- Top shell of a palm-sized quadcopter: covers the electronics and gives it its face. Removable by fingernail.
- Datum: ground under the rotor centre; x to the tail, z up; mm.
- Frame outline at z 16: (-29.2, ±3.9), (-13.9, ±21), (8.8, ±22.3), (20.7, ±12.3), leaning in 1°. Seam: z = 17.5 + 0.135x, level behind x 8.8.
- Six frame loops on the outline at (-23.6, ±10.2), (2.3, ±21.9), (20.7, ±8.7): 4.6 wide, 0.8 thick, up to 2.6 above the seam. Eye: 2 wide, reaching 1.0 above the seam.
- Front arm roots cross the seam at (-17.3, ±17.3), at 45°: 4.2 wide, top z 16.3.
- Inside: wires to z 28 on the centreline; foam to z 20.1 at (1.6, 15); a 31 mm aerial rising from (17, 0, 17) to z 26, then running aft.
- Propellers: 47 across at (±32.5, ±32.5), above z 26.5. Keep below z 36.
- Warm air must escape.
- 100,000 a year.

At 100,000 a year the shell is injection moulded, in blue ABS with a 0.9 mm wall.

The wings stay low under the propellers, and a spine rises between them to 32 mm, with room for the wires. The aerial needs about 22 mm of run after its rise, so the spine continues as a tail that overhangs the frame by 20 mm. The tail is open underneath, which lets the mould's core draw out; warm air reaches it through the aerial's slot. Two eyes in the nose are further vents; they need the mould's only slide.

At each loop the wall steps back into a recess with a square barb that reaches 0.4 mm under the loop's bar. It has 0.15 mm of room there, so that it snaps in with the seam shut. The recesses run out through the top of the wings, so the barbs need no slides. Two notches clear the front arm roots.

The part in CadQuery (millimetres):

```python
"""Canopy."""

import math
import cadquery as cq

DRAFT = math.tan(math.radians(1))
SIDES = (1, -1)
FRONT_ARMS = (225, 135)  # bearings of the arms
PLAN = [(-29.2, 3.9), (-13.9, 21), (8.8, 22.3), (20.7, 12.3)]
PLAN_Z = 16
RIM_Z, RIM_RAKE, RIM_KNEE = 17.5, 0.135, 8.8
TAIL_ROOT = PLAN[-1][0]
ROOT_W = 4.2
ROOT_TOP = 16.3
LATCHES = [(0, 8.4), (1, 16.2), (3, 3.6)]  # side of the plan, distance along it
LOOP_W, LOOP_T, LOOP_SLOT, LOOP_EYE = 4.6, 0.8, 2, 1
BARB, LATCH_PLAY = 0.4, 0.1  # a fingernail springs each loop off its square barb
BARB_TOP = LOOP_EYE - 0.15  # with room under the loop's bar, so that it snaps in with the seam shut
WALL = 0.9
DECK_Y = (4, 23)
DECK = [  # panels from nose to tail: (x, z) of their start, middle and end at the spine, then at the outer edge
    ([(-31, 13.8), (-25, 17.8), (-19.4, 20.7)], [(-31, 6.4), (-26, 9.8), (-21.5, 12.3)]),
    ([(-19.2, 20.85), (-13.4, 22.8), (-7.6, 24)], [(-19.2, 15.2), (-17.3, 16.15), (-15.3, 16.9)]),
    ([(-5.8, 23.9), (-3.6, 24.12), (-1.5, 24.2)], [(-13.7, 16.4), (-9.2, 16.95), (-4.7, 17.35)]),
    ([(-0.9, 24.25), (10, 22.8), (22, 20.2)], [(-3.4, 19.9), (8, 20.4), (22, 19.2)])]
SPINE_FOOT = 12
SPINE = [  # x, half width at the foot and at the shoulder, height of shoulder and crown
    (-28, 6.2, 5.1, 27.2, 28.7), (6, 7.7, 4.5, 28.2, 30.4), (37.8, 6.3, 3.1, 29.3, 32)]
SPINE_NOSE = [(-27.3, 11), (-27, 22.5), (-18, 31.5)]
RIDGE = [  # x, z and half width of the crest, then of the base
    (6, 30.8, 3.1, 6, 27.4, 4.3), (-22.6, 29.7, 3.5, -21.2, 26.3, 4.75),
    (-29.1, 22.4, 3.35, -25.8, 21.2, 5.2), (-29.27, 12, 3.95, -26, 12, 6.1)]
TAIL_EDGE = [(TAIL_ROOT + 0.1, 20.4), (25.5, 25.1), (38.2, 28), (42, 28.9)]
RIDGE_BLEND, NOSE_BLEND, DECK_BLEND = 0.5, 0.4, 0.3
EYE = [(0.6, 20.4), (3, 21.8), (1.6, 19.7)]
AERIAL_SLOT = (1.4, 27.5)  # width and top, in the wall under the tail


def rim(x):
    """Height of the seam between frame and canopy."""
    return RIM_Z + RIM_RAKE * min(x, RIM_KNEE)


def both_sides(half):
    """A whole outline from its half at +y."""
    return [*half, *((a, -b) for a, b in reversed(half))]


def across(profile, half_width=40):
    """An (x, z) profile, extruded to both sides."""
    return cq.Workplane("XZ", origin=(0, half_width, 0)).polyline(profile).close().extrude(2 * half_width)


def under(line, half_width=40):
    """All that lies below an (x, z) line."""
    return across([(line[0][0], -20), (line[-1][0], -20), *reversed(line)], half_width)


def ruled(*sections):
    """A solid through polygons, straight from each to the next."""
    def flat_face(points):
        return cq.Face.makeFromWires(cq.Wire.makePolygon(points, close=True))

    sections = [[cq.Vector(p) for p in section] for section in sections]
    faces = [flat_face(sections[0]), flat_face(sections[-1])]
    for near, far in zip(sections, sections[1:]):
        for k in range(len(near)):
            a, b, c, d = near[k - 1], near[k], far[k], far[k - 1]
            if abs((b - a).cross(c - a).normalized().dot(d - a)) < 1e-8:
                faces.append(flat_face([a, b, c, d]))
            else:
                faces.append(cq.Face.makeRuledSurface(cq.Edge.makeLine(a, b), cq.Edge.makeLine(d, c)))
    return cq.Solid.makeSolid(cq.Shell.makeShell(faces)).fix()


def block(x0, x1, width, z0, z1, lean=DRAFT):
    """A block with draft: it has its sizes at z0 and narrows toward z1."""
    def ring(z, d):
        y = width / 2 - d
        return [(x0 + d, -y, z), (x1 - d, -y, z), (x1 - d, y, z), (x0 + d, y, z)]
    return ruled(ring(z0, 0), ring(z1, lean * abs(z1 - z0)))


def hull(inset=0, z0=0, z1=35):
    """The body's outline, set in and leaning inward toward the top."""
    corners = [cq.Vector(x, y, 0) for x, y in both_sides(PLAN)]
    ways = [(b - a).normalized() for a, b in zip(corners, corners[1:] + corners[:1])]
    inward = [cq.Vector(w.y, -w.x, 0) for w in ways]
    mitres = [(inward[k - 1] + n) * (1 / (1 + inward[k - 1].dot(n))) for k, n in enumerate(inward)]
    return ruled(*(
        [p + m * (inset + DRAFT * (z - PLAN_Z)) + cq.Vector(0, 0, z) for p, m in zip(corners, mitres)]
        for z in (z0, z1)))


def latch_places():
    """Each latch's place on the seam, with +x pointing out of the wall."""
    corners, places = both_sides(PLAN), []
    for side, along in LATCHES:
        a, b = cq.Vector(*corners[side], 0), cq.Vector(*corners[side + 1], 0)
        way = (b - a).normalized()
        at = a + way * along
        bearing = math.degrees(math.atan2(way.x, -way.y))
        lean = cq.Location(cq.Vector(-DRAFT * (rim(at.x) - PLAN_Z), 0, 0))
        places += [cq.Location(cq.Vector(at.x, at.y * s, rim(at.x)), cq.Vector(0, 0, 1), bearing * s) * lean for s in SIDES]
    return places


def deck(wall):
    """The stepped wing on the +y side: nose panel, brow over the arm, cheek, and the raised rear panel."""
    sections = []
    for k, y in enumerate(DECK_Y):
        fall = (DECK[1][k][2], DECK[2][k][0])  # behind the brow the deck steps down, and its inner skin lies straight below it
        panels = [[cq.Vector(x, y, z - 1.1 * wall) if (x, z) in fall else
                   cq.Vector(x + wall * (x > DECK[0][0][0][0]), y, z - 1.1 * wall + 0.1 * wall * max(-x / 7, 0))
                   for x, z in panel[k]] for panel in DECK]
        edges = []
        for n, panel in enumerate(panels):
            if n:
                edges.append(cq.Edge.makeLine(panels[n - 1][2], panel[0]))
            edges.append(cq.Edge.makeThreePointArc(*panel))
        first, last = panels[0][0], panels[-1][2]
        base = [last, cq.Vector(last.x, y, 2), cq.Vector(first.x, y, 2), first]
        edges += [cq.Edge.makeLine(a, b) for a, b in zip(base, base[1:])]
        sections.append(cq.Wire.assembleEdges(edges))
    wing = cq.Workplane(obj=cq.Solid.makeLoft(sections, True)).intersect(hull(wall))
    if not wall:
        wing = wing.edges().filter(
            lambda e: min(v.Z for v in e.Vertices()) > 10 and e.Center().y > DECK_Y[0] + 0.1
        ).fillet(DECK_BLEND)
    return wing


def spine(wall):
    """Steep flanks under a round crown, from the sloping nose to the domed tail."""
    sections = []
    for x, foot, half, shoulder, crown in SPINE:
        foot, half, shoulder, crown = foot - wall * 1.03, half - wall * 0.95, shoulder - wall * 0.35, crown - wall
        corners = [cq.Vector(x, y, z) for y, z in
                   ((-half, shoulder), (-foot, SPINE_FOOT), (foot, SPINE_FOOT), (half, shoulder))]
        flanks = [cq.Edge.makeLine(a, b) for a, b in zip(corners, corners[1:])]
        top = cq.Vector(x, 0, crown)
        arch = cq.Edge.makeThreePointArc(corners[3], top, corners[0])
        haunch = arch.positionAt(0.75)
        sections.append(cq.Wire.assembleEdges([
            *flanks,
            cq.Edge.makeThreePointArc(corners[3], arch.positionAt(0.25), top),
            cq.Edge.makeThreePointArc(top, haunch, corners[0])]))
    # The dome turns half of the last section about its middle
    dome = (
        cq.Workplane("YZ", origin=(x, 0, 0))
        .moveTo(0, SPINE_FOOT)
        .lineTo(-foot, SPINE_FOOT)
        .lineTo(-half, shoulder)
        .threePointArc((haunch.y, haunch.z), (0, crown))
        .close()
        .revolve(180, (0, 0, 0), (0, 1, 0))
    )
    nose = [(x + wall, z - 0.4 * wall) for x, z in SPINE_NOSE]
    body = (
        cq.Workplane(obj=cq.Solid.makeLoft(sections, True))
        .union(dome)
        .cut(across([*nose, (-35, nose[-1][1]), (-35, nose[0][1])]))
    )
    if not wall:
        body = body.edges().filter(
            lambda e: e.Center().x < SPINE_NOSE[-1][0] and e.Center().z > SPINE_FOOT + 1
        ).fillet(NOSE_BLEND)
    return body


def ridge(wall):
    """The flat-topped ridge that runs over the front of the spine, down the brow and the face."""
    inward = [(-1, -1), (0.4, -1), (1, -0.4), (1, 0)]
    sections = []
    for (x, z, half, base_x, base_z, base_half), (dx, dz) in zip(RIDGE, inward):
        crest = [(x + dx * wall, s * (half - 0.75 * wall), z + dz * wall) for s in SIDES]
        base = [(base_x + dx * wall, s * (base_half - 0.75 * wall), base_z + dz * wall) for s in SIDES]
        sections.append(crest + base[::-1])
    body = cq.Workplane(obj=ruled(*sections))
    if not wall:
        crests = [cq.Vector(p) for section in sections for p in section[:2]]
        body = body.edges().filter(
            lambda e: e.Center().z > SPINE_FOOT + 1
            and any((v.Center() - p).Length < 1e-5 for v in e.Vertices() for p in crests)
        ).fillet(RIDGE_BLEND)
    return body


def canopy_body(wall=0):
    """The canopy's solid form, or with a wall the room inside it."""
    wing = deck(wall)
    return wing.union(wing.mirror("XZ")).union(spine(wall)).union(ridge(wall))


def canopy_edge():
    """The canopy's lower edge from the side: the seam, then up under the tail."""
    seam = [(x, rim(x)) for x in (-45, RIM_KNEE, TAIL_ROOT + 0.05)]
    return [*seam, *TAIL_EDGE, (55, TAIL_EDGE[-1][1])]


def canopy_room():
    """The room under the canopy, less the backs of the latch recesses and the wall under the tail."""
    room = canopy_body(WALL)
    back = block(-LOOP_T - LATCH_PLAY - WALL, 0.5, LOOP_W + 2 * WALL + 0.4, -1, 6, -DRAFT)
    for place in latch_places():
        room = room.cut(back.moved(place))
    wall = block(TAIL_ROOT - WALL, TAIL_ROOT - 0.1, 20, rim(TAIL_ROOT) - 1, 33, -DRAFT / 2)
    slot = block(TAIL_ROOT - 3, TAIL_ROOT + 3, AERIAL_SLOT[0] + 0.2, 15, AERIAL_SLOT[1])
    return room.cut(cq.Workplane(obj=wall).cut(slot))


def barb():
    """A barb with its lead-in underneath."""
    face, tip, top = -LOOP_T - LATCH_PLAY, -LOOP_T + BARB, BARB_TOP
    return across([(face - 0.3, 0.15), (face, 0.15), (tip, top - 0.2), (tip, top), (face - 0.3, top)], LOOP_SLOT / 2 - 0.15)


def arm_notch(bearing):
    """A notch where a front arm's centre line meets the body's outline."""
    (x0, y0), (x1, y1) = PLAN[:2]
    reach = abs(x0 * y1 - x1 * y0) / (abs(x1 - x0) + abs(y1 - y0)) * math.sqrt(2)
    notch = cq.Workplane(obj=block(-3, 1, ROOT_W + 0.5, 13, ROOT_TOP + 0.1))
    return notch.translate((reach, 0, 0)).rotate((0, 0, 0), (0, 0, 1), bearing)


def eyes():
    eye = cq.Workplane("YZ", origin=(PLAN[0][0] - 1, 0, 0)).polyline(EYE).close().extrude(2.6)
    return eye.union(eye.mirror("XZ"))


def make_canopy():
    """The blue shell: stepped wings, a spine with a ridge, two eyes, and a tail that is open underneath."""
    canopy = canopy_body().cut(under(canopy_edge())).cut(canopy_room())
    # A recess with a barb for each latch loop, and a notch over each front arm
    recess = block(-LOOP_T - LATCH_PLAY, 1, LOOP_W + 0.3, -1, 6, -DRAFT)
    for place in latch_places():
        canopy = canopy.cut(recess.moved(place))
    for place in latch_places():
        canopy = canopy.union(cq.Workplane(obj=barb().val().moved(place)))
    for bearing in FRONT_ARMS:
        canopy = canopy.cut(arm_notch(bearing))
    return canopy.cut(eyes())


result = make_canopy()
```
